Two masts on a hexacopter need a crosspiece for compass, antenna and camera. Crews will also lift the 3.7 kg aircraft by it. Datum: midway between the masts, level with their tops; x runs toward the front mast.

- Masts: tops 8 x 30 mm, centred at x = ±93, each with two M3 inserts at y = ±8. The cap screws' heads are 3 mm high.
- Compass: 42 mm round, at x = -90, over that mast's screws.
- Antenna: 32 x 32 mm, at x = -20; a 7 mm plug hangs from it at (-9, 6).
- Camera: 61 x 35 mm, 40 g, centred near (85, -2.5), its length turned 30° from x toward +y. A box beside the front mast reaches 16 mm above the mast tops beneath it.
- All three units are stuck on and peel off.
- Outdoors, up to 45 °C; 12 a year.

Lifting sets the plate's thickness. With 36 N at mid-span the bending is 36 x 186 / 4 = 1,670 N mm; a section of 30 x 6 mm takes that at 9 MPa, which PETG bears. At 12 a year it is printed, lying on its underside so that the layers run along the span.

The camera has to clear the box, so the front part rises as a beam 21 mm deep, 5 mm above the box. Five windows through it save material.

The compass stands on a round seat 10 mm high. The screw heads end at 9 mm, so they lie buried under it, and 6 mm wells give the key access once a unit is peeled off. Steel heads only 1 mm below the compass would pull its heading off, so the two screws at this mast are titanium, M3 x 10; a lift puts about 9 N on each, which titanium bears easily. A magnet tells them from steel ones before they go in. The antenna has a 36 mm square pad with an 8 mm hole for its plug.

The part in build123d (millimetres):

```python
"""Bridge. Spans the two masts: a seat for the compass, a pad for the antenna and a deep beam under the camera. The aircraft can be lifted by it."""

from build123d import *

UP = (Align.CENTER, Align.CENTER, Align.MIN)
CLEAR = {2.2: 2.5, 2.5: 2.9, 3: 3.4}
MAST_FROM = 89
MAST_TO = 97
MAST_W = 30
MAST_X = (MAST_FROM + MAST_TO) / 2
MAST_TOP_HALF = 8
BRIDGE_T, BEAM_FROM, BEAM_H = 6, 20, 21
ANTENNA_X = -20
ANTENNA_W = 32
ANTENNA_PLUG = (11, 6)
COMPASS_X = -90
COMPASS_D = 42
COMPASS_SEAT = 10

with BuildPart() as bridge:
    with BuildSketch():
        RectangleRounded(2 * MAST_TO, MAST_W, 1)
        with Locations((ANTENNA_X, 0)):
            RectangleRounded(ANTENNA_W + 4, ANTENNA_W + 4, 3)
    extrude(amount=BRIDGE_T)
    with Locations((COMPASS_X, 0)):
        Cylinder(COMPASS_D / 2 - 1, COMPASS_SEAT, align=UP)
    with BuildSketch():
        with Locations(((BEAM_FROM + MAST_TO) / 2, 0)):
            RectangleRounded(MAST_TO - BEAM_FROM, MAST_W, 1)
    extrude(amount=BEAM_H)
    with BuildSketch(Plane.XZ):
        with Locations(((BEAM_FROM + MAST_FROM) / 2, BRIDGE_T + 4.5)), GridLocations(12.5, 0, 5, 1):
            RectangleRounded(10, 6, 1.5)
    extrude(amount=MAST_W, both=True, mode=Mode.SUBTRACT)
    with GridLocations(2 * MAST_X, 2 * MAST_TOP_HALF, 2, 2):  # the two screws under the compass are titanium
        Cylinder(CLEAR[3] / 2, BRIDGE_T, align=UP, mode=Mode.SUBTRACT)
        with Locations((0, 0, BRIDGE_T)):
            Cylinder(3, BEAM_H, align=UP, mode=Mode.SUBTRACT)
    with Locations((ANTENNA_X + ANTENNA_PLUG[0], ANTENNA_PLUG[1])):
        Cylinder(4, BRIDGE_T, align=UP, mode=Mode.SUBTRACT)

result = bridge.part
```
